This part closes the space above the blade on the right of a robotic mower, as seen from its front, between the chassis and the side skirt. x is measured to the right and y to the rear of the blade axis, heights from the ground.

- The chassis floor lies at 143 to 146 mm. Its side edge is at x = 86, and a front lobe begins at y = −196.
- Floor holes of 4.8 mm at (80, −203), (77, −138), (77, −14) and (77, 100).
- On the floor, a lid's rim stands at x = 68, and 10 mm bosses at (75.5, −80), (75.5, 45), (75.5, 140) and (125, −209.5).
- The skirt's top meets the guard at 133 mm, with screws from below at (217, −112) and (197, 83).
- A drive wheel's tyre begins at y = 115, from x = 166 outwards.
- The blade, 360 mm across, runs up to 67 mm high and can throw stones at 53 m/s.
- Air must pass, but no opening may be wider than 8 mm.
- Outdoors; 2,500 a year.

The guard has to step from the floor's top at 146 mm down to the skirt's at 133 mm. A flange lies on the floor, an upright web runs 1 mm outside the chassis edge, and a 3 mm deck carries on from there. ASA stands sunlight, and injection moulding forms the steps, bosses and holes in one shot.

Over the blade the deck rises into a shallow dome, about 38 mm high at the chassis. Four rows of 5 mm holes and a row of slots about 6 mm wide let air through. A wedge of 4 mm holes lies behind the castor. All of them run upright, along the mould's opening, so none needs a slide.

Screws come from below into bosses 11 mm high above the flange and the deck. The flange is cut out round the lid's bosses at y = −80 and 45, and stops short of the other two. The deck stops at y = 98 beside the wheel, 17 mm ahead of the tyre, and has a lip 14 mm deep along the inner part of its rear edge.

The part in build123d (millimetres):

```python
"""Right guard."""

import math
from functools import cache
from build123d import *

WALL = 3  # main wall of the mouldings
DRAFT = math.tan(math.radians(1))
INSIDE_R, ROOT_R = WALL / 2, WALL / 4  # inside corners between walls, and the smaller ones at the lip's root and inside the dome along the web
SIDES = (-1, 1)
PILOT = 3.3
FRONT_VIEW = Plane(origin=(0, 0, 0), x_dir=(1, 0, 0), z_dir=(0, -1, 0))  # sketch x, z; its normal points ahead


def pairs(points):
    return [(s * x, *rest) for x, *rest in points for s in SIDES]


def bends(corners, inset=0):
    """Start, middle and end of each corner's arc, with the outline moved in by inset."""
    points = [Vector(c[0], c[1]) for c in corners]
    hand = math.copysign(1, sum(a.cross(b).Z for a, b in zip(points, points[1:] + points[:1])))
    arcs = []
    for k, corner in enumerate(corners):
        a, b = (points[k] - points[k - 1]).normalized(), (points[(k + 1) % len(points)] - points[k]).normalized()
        turn = math.atan2(a.cross(b).Z, a.dot(b))
        tip = points[k] + Vector(-a.Y - b.Y, a.X + b.X) * (hand * inset / (1 + math.cos(turn)))
        if len(corner) < 3 or not corner[2]:
            arcs.append((tip, None, tip))
            continue
        r = max(corner[2] - math.copysign(1, turn * hand) * inset, 0.5)
        leg = r * math.tan(abs(turn) / 2)
        arcs.append((tip - a * leg, tip + (b - a).normalized() * (r / math.cos(turn / 2) - r), tip + b * leg))
    return arcs


def outline(corners, inset=0, plane=Plane.XY):
    """A sketch through corners (x, y) or (x, y, radius)."""
    arcs, edges = bends(corners, inset), []
    for (start, middle, end), following in zip(arcs, arcs[1:] + arcs[:1]):
        if middle is not None:
            edges.append(Edge.make_three_point_arc(start, middle, end))
        edges.append(Edge.make_line(end, following[0]))
    return plane * Face(Wire(edges))


def tiers(corners, levels, plane=Plane.XY):
    """A drafted solid: one outline at several (height, inset)."""
    return Solid.make_loft([outline(corners, inset, plane.offset(z)).outer_wire() for z, inset in levels], ruled=True)


def prism(corners, z0, z1, plane=Plane.XY):
    return Solid.extrude(outline(corners, 0, plane.offset(z0)), plane.z_dir * (z1 - z0))


def section(profile, inset=0):
    """Half section (radius, height) of a round piece."""
    return outline(profile, inset, Plane.XZ)


def spun(profile):
    return Solid.revolve(section(profile), 360, Axis.Z)


def boss(d, root, tip, draft=DRAFT):
    """A drafted post along z, of diameter d at its tip."""
    return spun([(0, root), (d / 2 + abs(tip - root) * draft, root), (d / 2, tip), (0, tip)])


def pin(d, z0, z1):
    return Solid.make_cylinder(d / 2, abs(z1 - z0), Plane.XY.offset(min(z0, z1)))


def cored(d, mouth, end, seat=0):
    """A moulded hole that narrows from its mouth; the first seat mm are straight, for an insert."""
    knee = mouth + math.copysign(seat, end - mouth)
    return spun([(0, mouth), (d / 2, mouth), *[(d / 2, knee)] * bool(seat), (d / 2 - 0.6 * DRAFT * abs(end - knee), end), (0, end)])


def inside_corners(piece, where=lambda p: True):
    """The edges along which a piece's faces meet in a hollow, if where holds for their middle."""
    seen, found = {}, []
    for face in piece.faces():
        for edge in face.edges():
            if where(middle := edge @ 0.5):
                normal = face.normal_at(middle)
                if edge in seen and normal.cross(edge % 0.5).dot(seen[edge]) > 0.3:
                    found.append(edge)
                seen[edge] = normal
    return found


def level(*heights):
    return lambda p: any(abs(p.Z - z) < 0.01 for z in heights)


def blended(walls, r=INSIDE_R, where=lambda p: True):
    """Walls joined into one, with a radius in the corners between them."""
    piece = Part() + walls
    return piece.fillet(r, inside_corners(piece, where))


FLOOR_Z = 143  # underside of the T-shaped floor
FLOOR_TOP = FLOOR_Z + WALL
LID_SCREWS = pairs([(100, -289.5), (188.5, -219.5), (125, -209.5), (75.5, -80), (75.5, 45), (75.5, 140)])
GUARD_SCREWS = [(80, -203), (77, -138), (77, -14), (77, 100)]
DECK_Z, GUARD_X = 133, 87
DOME_AT = (-146, -14)  # centre of the dome's arc
DOME = [(220, DECK_Z), (293, DECK_Z), (285, 161, 6), (220, 173)]
DOME_ROOM = [(220, DECK_Z - 1), (290.1, DECK_Z - 1), (282.6, 158.4, 3), (220, 170)]
DOME_ROWS, DOME_HOLE, DOME_STEP, SLOT_R, SLOT_W = (273, 262.5, 252, 242), 5, 2.35, 280.5, 6
WEB = [(GUARD_X, 160), (GUARD_X, -195, 9), (178, -195), (178, -192), (GUARD_X + WALL, -192, 6), (GUARD_X + WALL, 160)]
FLANGE = [(72, -210, 4), (GUARD_X + WALL, -210, 4), (GUARD_X + WALL, -202, 2), (176, -202, 3), (176, -192), (GUARD_X + WALL, -192, 6), (GUARD_X + WALL, 125), (72, 125, 4)]
FLANGE_R = 1  # at the flange's root, where it clears the chassis's edge
DECK = [(GUARD_X + 0.3, -194.7, 9), (196, -194.7, 20), (226, -135, 30), (224, 98, 5), (160, 98, 14), (128, 138, 80), (GUARD_X + 0.3, 169, 2)]
DECK_SCREWS = [(217, -112), (197, 83)]
PATCH_HOLE, PATCH_PITCH = 4, 9  # a wedge of small holes behind each castor
PATCH = [(203 - i * PATCH_PITCH, -126 + j * PATCH_PITCH) for i in range(4) for j in range(13 - 3 * i)]


def dome(profile, inner):
    """A lens of a round dome, cut off along the chassis by the line inner (x, z)."""
    keep = prism([*inner, (200, inner[-1][1]), (200, inner[0][1])], -300, 300, FRONT_VIEW)
    return Solid.revolve(section(profile).rotate(Axis.Z, -45), 90, Axis.Z).moved(Pos(*DOME_AT)) & keep


def dome_room():
    room = dome(DOME_ROOM, [(GUARD_X + 2.8, DECK_Z - 2), (GUARD_X + 3.5, 180)])
    return room.fillet(ROOT_R, room.edges().filter_by(lambda edge: (edge @ 0.5).X < GUARD_X + 5 and (edge @ 0.5).Z > DECK_Z))


def dome_places(r, edge):
    """Places on rays from the dome's centre, as far as they keep edge from its straight side."""
    places = [Pos(*DOME_AT) * Rot(Z=DOME_STEP * k) * Pos(r, 0) for k in range(-15, 16)]
    return [p for p in places if p.position.X > GUARD_X + edge]


def leaning(corners, lean, ends):
    """From the guard's flange down to its deck; the corners at the web's two ends move out further than the rest."""
    foot = [(x + (ends if x == WEB[2][0] else lean), y + (ends if y == WEB[0][1] else lean), *r) for x, y, *r in corners]
    return Solid.make_loft([outline(row, 0, Plane.XY.offset(z)).outer_wire() for row, z in ((corners, FLOOR_TOP), (foot, DECK_Z))], ruled=True)


@cache
def make_right_guard():
    web = [(GUARD_X + 0.3, DECK_Z), (GUARD_X, FLOOR_TOP), (GUARD_X, FLOOR_TOP + WALL), (GUARD_X + 0.6, 180)]
    slot = [(0, -SLOT_W / 2 + 0.4, 2), (14, -SLOT_W / 2 + 0.4), (14, SLOT_W / 2 - 0.4), (0, SLOT_W / 2 - 0.4, 2)]
    with BuildPart() as guard:
        add(blended([prism(DECK, DECK_Z, DECK_Z + WALL), dome(DOME, web), leaning(WEB, 0.3, 0.8)], INSIDE_R, level(DECK_Z + WALL)))
        add(prism(FLANGE, FLOOR_TOP, FLOOR_TOP + WALL))
        fillet(inside_corners(guard.part, lambda p: level(FLOOR_TOP)(p) and (p.X < GUARD_X + 1 or p.Y < WEB[2][1] + 1)), FLANGE_R)
        fillet(inside_corners(guard.part, lambda p: level(FLOOR_TOP + WALL)(p) and p.X < GUARD_X + 1), FLANGE_R)
        add(dome_room(), mode=Mode.SUBTRACT)
        with Locations(*[p for p in LID_SCREWS if 0 < p[0] < GUARD_X]):
            add(pin(14, FLOOR_TOP, FLOOR_TOP + WALL), mode=Mode.SUBTRACT)
        lip = tiers(DECK, [(DECK_Z, 0), (119, 0.3)]) - tiers(DECK, [(DECK_Z, 2.8), (119, 2.5)])
        add(lip & Solid.make_loft([outline([(x0, 90), (x1, 90), (x1, 180), (x0, 180)], 0, Plane.XY.offset(z)).outer_wire() for x0, x1, z in ((93, 168, DECK_Z), (97, 150, 119))], ruled=True))
        fillet([edge for edge in inside_corners(guard.part, level(DECK_Z)) if edge.length > 2 * WALL], ROOT_R)
        with Locations(*GUARD_SCREWS):
            add(boss(8.4, FLOOR_TOP + WALL, FLOOR_TOP + 14))
            add(cored(PILOT, FLOOR_TOP + 14, FLOOR_TOP), mode=Mode.SUBTRACT)
        with Locations(*DECK_SCREWS):
            add(boss(8.4, DECK_Z + WALL, DECK_Z + 14))
            add(cored(PILOT, DECK_Z + 14, DECK_Z), mode=Mode.SUBTRACT)
        with Locations(*[p for r in DOME_ROWS for p in dome_places(r, 8.5)]):
            add(pin(DOME_HOLE, 152, 180), mode=Mode.SUBTRACT)
        with Locations(*PATCH):
            add(pin(PATCH_HOLE, DECK_Z, DECK_Z + WALL), mode=Mode.SUBTRACT)
        with Locations(*dome_places(SLOT_R, 9)):
            add(tiers(slot, [(DECK_Z + 7, 0), (166, -0.6)]), mode=Mode.SUBTRACT)
    return guard.part


result = make_right_guard()
```
